Two gear motors, 32 mm in diameter and 316 g each, lie side by side in a duct crawler, screwed by their front faces to a bracket; this piece steadies them 68 mm behind those faces and holds one end of the circuit board above. From the middle of its foot on the floor, the motor axes are at ±17, 24 up; the floor has holes for M4 screws from below at ±29.5; and the board's standoffs, with M3 studs 6 long, stand at ±31, 44 up. Drive chains pass on both sides and leave 72.9 mm of width free, the motors are put in lengthwise, and 120 pieces are needed a year.

The motors are already held by their faces, so here they need support and no clamping. Two plain bores of 32.2 mm give 0.1 mm of play all round, and the bracket alone sets the alignment. A lead-in where each motor enters helps it in.

With the axes 34 mm apart, 1.8 mm of metal remains between the bores. That is enough for about 3 N from each motor. The plate is 70 mm wide, which leaves 1.9 mm outside each bore and about 1.4 mm to the chains.

It is 8 mm thick because the foot takes M4 threads and the top M3 threads in its edges: 2 mm of metal stays on each side of the M4. Its height of 44 mm puts the standoffs at their level without a further bracket. I mill it from 6061 plate, drill the edge holes in a jig, and anodise it.

The part in FreeCAD (millimetres):

```python
"""Motor stay. The motors go in shaft first from its +z face, so their leads never pass it."""

import FreeCAD as App
import Part
from FreeCAD import Vector

BODY_W = 110
GROUND_CLEAR = 23
FLOOR_T = 10
FLOOR_Z = GROUND_CLEAR + FLOOR_T
LEAD_IN = 0.5
CORE = {2: 1.6, 3: 2.5, 4: 3.3, 6: 5, 8: 6.8}
M3_STUD = (3, 7, 8)
M4_SHORT = (4, 7.2, 8.5)
TYRE_D = 114
AXLE_Z = TYRE_D / 2
INNER_SEAT = -2.5  # a wheel axle's inner bearing begins so far from the side wall's outer face; minus is inward
SHIM_T = 0.5
WALL_X = BODY_W / 2
THRUST_T = 1.5
SPROCKET_L = 12
SPROCKET_X = WALL_X + INNER_SEAT - THRUST_T - SPROCKET_L  # its inner face
GEAR_BACK = 21.5
MOTOR_X = SPROCKET_X - SHIM_T - GEAR_BACK
BRACKET_W = 70
BRACKET_H = 44
STAY_T = 8
BRACKET_R = 1
BRACKET_SCREW_X = 29.5
STAY_BORE = 32.2
STANDOFF_X = 31


def hole(d, depth, point, way):
    return Part.makeCylinder(d / 2, depth, point, way * -1)


def tapped(thread, depth, drilled, point, way):
    return hole(thread, depth, point, way).fuse(hole(CORE[thread], drilled, point, way))


def sink(d, mouth, point, way):
    """A 90 degree countersink or lead-in at the mouth of a hole."""
    return Part.makeCone(mouth / 2, d / 2, (mouth - d) / 2, point, way * -1)


def seat(d, depth, point, way):
    return hole(d, depth, point, way).fuse(sink(d, d + 2 * LEAD_IN, point, way))


def motor_plate(thick):
    """What bracket and stay share. Origin: middle of the foot; y is up."""
    plate = Part.makeBox(BRACKET_W, BRACKET_H, thick, Vector(-BRACKET_W / 2, 0, -thick / 2))
    corners = [e for e in plate.Edges if e.BoundBox.ZLength > thick / 2]
    plate = plate.makeFillet(BRACKET_R, corners)
    for x in (-BRACKET_SCREW_X, BRACKET_SCREW_X):
        plate = plate.cut(tapped(*M4_SHORT, Vector(x, 0, 0), Vector(0, -1, 0)))
    for x in (-STANDOFF_X, STANDOFF_X):
        plate = plate.cut(tapped(*M3_STUD, Vector(x, BRACKET_H, 0), Vector(0, 1, 0)))
    return plate


MOTOR_AXES = [(side * MOTOR_X, AXLE_Z - FLOOR_Z) for side in (-1, 1)]

stay = motor_plate(STAY_T)
for x, y in MOTOR_AXES:
    stay = stay.cut(seat(STAY_BORE, STAY_T, Vector(x, y, STAY_T / 2), Vector(0, 0, 1)))

result = stay.removeSplitter()
Part.show(result)
```
